Each rotor of a small drone is driven by a brushed motor through one pair of gears. This is the gear on the motor. Four per drone, 400,000 a year.

Datum: the face of the motor can.

- Motor shaft: 1.0 mm diameter, standing out 5 mm. A boss 3 mm across stands out 0.5 mm round it.
- Mating gear: acetal, 63 teeth, module 0.3, 20 degrees, profile shift -0.35, tip radius 9.62, root radius 8.97. Its axis is 10.8 mm away, and its teeth lie 1.6 to 4.0 mm from the datum, floating 0.125 mm either way.
- Ratio 7:1.
- Torque up to 1.1 mN m, at up to 42,000 rpm, in both directions of rotation across the fleet.
- It runs dry in a closed housing.
- The motor goes into its seat with this part already on it, through a hole of 3.9 mm.

A ratio of 7 to 63 teeth leaves 9 teeth here, few enough that the tooth roots come close to the bore. A profile shift of +0.35 matches the gear's -0.35, keeps the centres at 10.8 mm and thickens the teeth. It leaves 0.6 mm between root and bore.

Acetal runs dry and moulds accurately at this size. Its mate is acetal too, and like on like wears faster than acetal on nylon, so a pair must be run dry at full torque and speed before the mould is released. The tooth force is only 1.1/1.35 = 0.8 N.

The tips are cut back to a radius of 1.72 mm. That leaves 0.11 mm to the gear's roots, and the 3.44 mm outside diameter passes the 3.9 mm hole.

The teeth are 3.3 mm long, from 1.1 to 4.4 mm off the can, so they cover the gear's 2.4 mm face wherever it floats and stay 0.6 mm clear of the motor's boss. The 0.95 mm bore presses on the 1.0 mm shaft, led in by a 0.3 mm chamfer on the motor's side.

The model, in CadQuery:

```python
"""Pinion. The motor stands above it: the face of the can is at z = 30.4, and the shaft points down along the z axis."""

import math
import cadquery as cq

MODULE = 0.3
PINION_TEETH = 9
SHIFT = 0.35
BACKLASH = 0.08
PINION_TIP = 1.72
MOTOR_SHAFT = 1.0
PRESS = 0.05
PINION_Z, PINION_FACE = 26, 3.3


def turned(profile):
    """A profile (radius, z), turned about an upright axis."""
    return cq.Workplane("XZ").polyline(profile).close().revolve(360, (0, 0, 0), (0, 1, 0))


def toothed(teeth, shift, tip, z):
    """An involute outline, 20 degrees, with a tooth on +x."""
    pitch, angle = MODULE * teeth / 2, math.radians(20)
    base, root = pitch * math.cos(angle), pitch - MODULE * (1.25 - shift)
    low = max(base, root)
    flank = [low + (tip - low) * (i / 4) ** 1.5 for i in range(5)]

    def involute(r):
        a = math.acos(min(base / r, 1))
        return math.tan(a) - a

    def half(r):
        thickness = MODULE * (math.pi / 2 + 2 * shift * math.tan(angle)) - BACKLASH / 2
        return thickness / (2 * pitch) + involute(pitch) - involute(r)

    def spot(r, s, k):
        a = 2 * math.pi * k / teeth + s * half(r)
        return r * math.cos(a), r * math.sin(a)

    wire = cq.Workplane("XY", origin=(0, 0, z)).moveTo(*spot(root, -1, 0))
    for k in range(teeth):
        if k > 0:
            wire = wire.lineTo(*spot(root, -1, k))
        if low > root:
            wire = wire.lineTo(*spot(low, -1, k))
        wire = (
            wire.spline([spot(r, -1, k) for r in flank[1:]], includeCurrent=True)
            .lineTo(*spot(tip, 1, k))
            .spline([spot(r, 1, k) for r in flank[-2::-1]], includeCurrent=True)
        )
        if low > root:
            wire = wire.lineTo(*spot(root, 1, k))
    return wire.close()


r, top = (MOTOR_SHAFT - PRESS) / 2, PINION_Z + PINION_FACE
pinion = toothed(PINION_TEETH, SHIFT, PINION_TIP, PINION_Z).extrude(PINION_FACE)
pinion = pinion.cut(turned([(0, PINION_Z), (r, PINION_Z), (r, top - 0.3), (r + 0.3, top), (0, top)]))

result = pinion
```
